The backrest of a bath bench stands on two posts, one each side; this is that post. Datum: the centre of its lower end.

It continues a 22 mm tube that rises with an 18° lean toward the sitter. An 18 mm dowel comes 36 mm up inside it, held by 4.8 mm rivets from behind at 10 and 26 mm.

The back panel lies on a line that leans 11° away from the sitter and crosses the first line 49 mm along it from the datum. M5 screws go through the post from behind, 65 and 130 mm along that second line. The panel's pocket is straight up to 159 mm, where its rounded end begins, and a plug with a 4 mm head closes the post's top.

A push of 400 N, 113 mm along the second line, is shared by both posts. Wet room; 60,000 a year.

The post has to turn 29° between the joint and the panel, so it is one tube with one bend, not two pieces joined.

Stock of 22 x 1.8 mm matches the tube below it, and its 18.4 mm bore takes the dowel with 0.4 mm of play. The bend radius is 45 mm, about two diameters. It takes up 12 mm of the lower leg, which leaves 37 mm straight for the 36 mm dowel.

Each post takes 200 N, 157.5 mm above the joint: 31.5 Nm. Even if all of that reached a rivet hole, the stress would be about 75 MPa. 6061-T6 yields at 240.

Above the bend the post runs to 155 mm, so the plug's head just fits below the end of the pocket. Two 5.3 mm holes pass through both walls for the panel screws; the 4.9 mm rivet holes are in the rear wall only. It is bent, aged to T6, then drilled in a jig, and anodised.

CAD program (FreeCAD, mm):

```python
"""Back post.

Z is up and Y points to the rear. The origin is not the post's lower end: it lies on the axis
of the tube below, where that runs level under the seat. The centre of the lower end is SEAM,
at Y 243.1, Z 119.8.
"""

import math
import FreeCAD as App
import Part
from FreeCAD import Vector

X, Y = Vector(1, 0, 0), Vector(0, 1, 0)
SMALL_D = 22
BACK_WALL = 1.8
SCREW_HOLE = 5.3
RIVET_HOLE = 4.9
BACK_CORNER = 282
BACK_BEND = 45
BACK_RAKE, POST_LEAN = 18, 11
SEAM_RISE = 126
KNEE_RISE, POST_RISE = 49, 155
POST_RIVETS = (10, 26)
POST_SCREWS = (65, 130)


def leaning(angle):
    """Upward, leaning back by angle."""
    return Vector(0, math.sin(math.radians(angle)), math.cos(math.radians(angle)))


def through(centre, way, d, tube):
    """A hole across a tube: mouth, direction, diameter and depth."""
    return centre - way * (tube / 2), way, d, tube + 0.5


def one_wall(centre, way, d, tube):
    """A hole in the wall that faces way."""
    return centre + way * (tube / 2), way * -1, d, tube / 4


def drill(mouth, way, d, depth):
    return Part.makeCylinder(d / 2, depth + 1, mouth - way, way)


RAKE, LEAN = leaning(-BACK_RAKE), leaning(POST_LEAN)
BEHIND_RAKE, BEHIND_LEAN = RAKE.cross(X), LEAN.cross(X)
SEAM = Y * BACK_CORNER + RAKE * SEAM_RISE
KNEE = SEAM + RAKE * KNEE_RISE


def bent_rod(radius):
    """A solid rod along the post's centre line."""
    # The bend starts and ends this far from the knee
    setback = BACK_BEND * math.tan(math.radians((BACK_RAKE + POST_LEAN) / 2))
    bend_start = KNEE - RAKE * setback
    bend_end = KNEE + LEAN * setback

    lower = Part.makeCylinder(radius, KNEE_RISE - setback, SEAM, RAKE)
    section = Part.Face(Part.Wire(Part.makeCircle(radius, bend_start, RAKE)))
    bend_centre = bend_start + BEHIND_RAKE * BACK_BEND
    bend = section.revolve(bend_centre, X * -1, BACK_RAKE + POST_LEAN)
    upper = Part.makeCylinder(radius, POST_RISE - setback, bend_end, LEAN)
    return lower.multiFuse([bend, upper])


def back_post():
    post = bent_rod(SMALL_D / 2).cut(bent_rod(SMALL_D / 2 - BACK_WALL))

    holes = [through(KNEE + LEAN * rise, BEHIND_LEAN * -1, SCREW_HOLE, SMALL_D) for rise in POST_SCREWS]
    holes += [one_wall(SEAM + RAKE * rise, BEHIND_RAKE, RIVET_HOLE, SMALL_D) for rise in POST_RIVETS]
    for hole in holes:
        post = post.cut(drill(*hole))
    return post.removeSplitter()


result = back_post()
Part.show(result)
```
